One of a floor robot's two side brushes must turn against the other at the same speed, and this wheel reverses the motion for it. It runs at 131 rpm on a greased plastic stud of 4.4 mm, between a shoulder and a washer 7.6 mm above it. Measured up from the shoulder, an acetal gear with 30 teeth of module 0.6 drives it at 4.3 to 7.3 mm from an axis 18 mm away, and a round rubber belt of 1.5 mm leaves at 2.2 mm. The belt needs a pitch diameter of 14 mm and pulls with about 2 N; below the driving teeth is a pulley rim of 16 mm. Yearly need: 200,000.

Equal speed at 18 mm between axes means 30 teeth on this side too. Gear and pulley are one moulding, with the 3 mm of teeth above the groove. The material is nylon, because the driving gear is acetal and two unlike plastics wear less.

The groove has its floor at 12.5 mm, which puts the middle of the 1.5 mm belt on 14 mm. Its rims stand at 16 mm, so the belt lies fully between them, and 2 mm remain to the neighbour's rim. Two side jaws of the mould form the groove, while the teeth draw upward and the bore's pin, which has its lead-in at the lower face, draws downward.

Solid, the wheel would sink and go out of round. I core it from the top to a floor of 1.6 mm, which leaves a hub wall of 1.3 mm round the bore. That bore is 4.6 mm, 0.2 mm over the stud, and the height of 7.2 mm gives 0.4 mm of end play.

The part in FreeCAD (millimetres):

```python
"""Idler wheel, about its own axis. Heights count from the floor that the robot stands on: the stud's shoulder is at z = 56.9, and the wheel's lower face is drawn 0.1 above it."""

import math

import FreeCAD as App
import Part
from FreeCAD import Vector

THIN = 1.6  # floor left under the coring
PLAY = 0.2  # on the diameter of a greased plain bearing
LEAD_IN = 0.3
MODULE, PRESSURE, BACKLASH = 0.6, 20, 0.12
BELT_TEETH = 30
BELT_D, BELT_Z = 1.5, 59.1
SMALL_PULLEY = 14
PULLEY_W = 4.2
PULLEY_Z, PULLEY_TOP = BELT_Z - PULLEY_W / 2, BELT_Z + PULLEY_W / 2
BELT_WHEEL_TOP = PULLEY_TOP + 3
STUD_D = 4.4


def lean(height, angle):
    return abs(height) * math.tan(math.radians(angle))


def polar(radius, angle):
    return radius * math.cos(math.radians(angle)), radius * math.sin(math.radians(angle))


def turned(profile):
    """Revolves a profile of (radius, z) about the Z axis."""
    points = [Vector(r, 0, z) for r, z in profile]
    face = Part.Face(Part.makePolygon(points + points[:1]))
    return face.revolve(Vector(0, 0, 0), Vector(0, 0, 1), 360)


def bore(d, z0, z1):
    """A hole formed by a core pin, with its lead-in at z0."""
    mouth = z0 + math.copysign(LEAD_IN, z1 - z0)
    return turned([(0, z0), (d / 2 + LEAD_IN, z0), (d / 2, mouth), (d / 2, z1), (0, z1)])


def tooth_angle(teeth, shift, radius):
    """Half the angle that an involute tooth takes at this radius, before backlash."""
    pressure = math.radians(PRESSURE)
    there = math.acos(min(MODULE * teeth / 2 * math.cos(pressure) / radius, 1))
    return (math.pi / 2 + 2 * shift * math.tan(pressure)) / teeth + math.tan(pressure) - pressure - math.tan(there) + there


def gear(teeth, z0, z1, shift=0, toward=-90):
    """A spur gear with a tooth toward that angle."""
    pitch = MODULE * teeth / 2
    root, tip = pitch - MODULE * (1.25 - shift), pitch + MODULE * (1 + shift)
    start = max(pitch * math.cos(math.radians(PRESSURE)), root + 0.1)

    def flank(k, side, radius):
        half = tooth_angle(teeth, shift, max(radius, start)) - BACKLASH / 4 / pitch
        return Vector(*polar(radius, 360 * k / teeth + toward + side * math.degrees(half)), z0)

    edges = []
    for k in range(teeth):
        edges.append(Part.Arc(*[flank(k, -1, r) for r in (start, (start + tip) / 2, tip)]).toShape())
        edges.append(Part.LineSegment(flank(k, -1, tip), flank(k, 1, tip)).toShape())
        edges.append(Part.Arc(*[flank(k, 1, r) for r in (tip, (start + tip) / 2, start)]).toShape())
        edges += Part.makePolygon([flank(k, 1, start), flank(k, 1, root), flank(k + 1, -1, root), flank(k + 1, -1, start)]).Edges
    return Part.Face(Part.Wire(edges)).extrude(Vector(0, 0, z1 - z0))


def hollow(outer, inner, z0, z1):
    """Cores a wheel out between its rim and its hub, from the face at z0 to the web at z1."""
    taper = lean(z1 - z0, 2)
    return turned([(inner / 2, z0), (outer / 2, z0), (outer / 2 - taper, z1), (inner / 2 + taper, z1)])


def pulley_rim(d):
    """The outline of a pulley for round belt, from its lower face to its upper."""
    floor, rim, half = d / 2 - BELT_D / 2, d / 2 + 1, 0.53
    mouth = half + lean(rim - floor, 20)
    return [(rim, PULLEY_Z), (rim, BELT_Z - mouth), (floor, BELT_Z - half), (floor, BELT_Z + half), (rim, BELT_Z + mouth), (rim, PULLEY_TOP)]


hole = STUD_D + PLAY

wheel = turned([(0, PULLEY_Z), *pulley_rim(SMALL_PULLEY), (0, PULLEY_TOP)])
wheel = wheel.fuse(gear(BELT_TEETH, PULLEY_TOP, BELT_WHEEL_TOP)).removeSplitter()
wheel = wheel.cut(hollow(SMALL_PULLEY - 4, hole + 2.6, BELT_WHEEL_TOP, PULLEY_Z + THIN))
wheel = wheel.cut(bore(hole, PULLEY_Z, BELT_WHEEL_TOP))

result = wheel.removeSplitter()
Part.show(result)
```
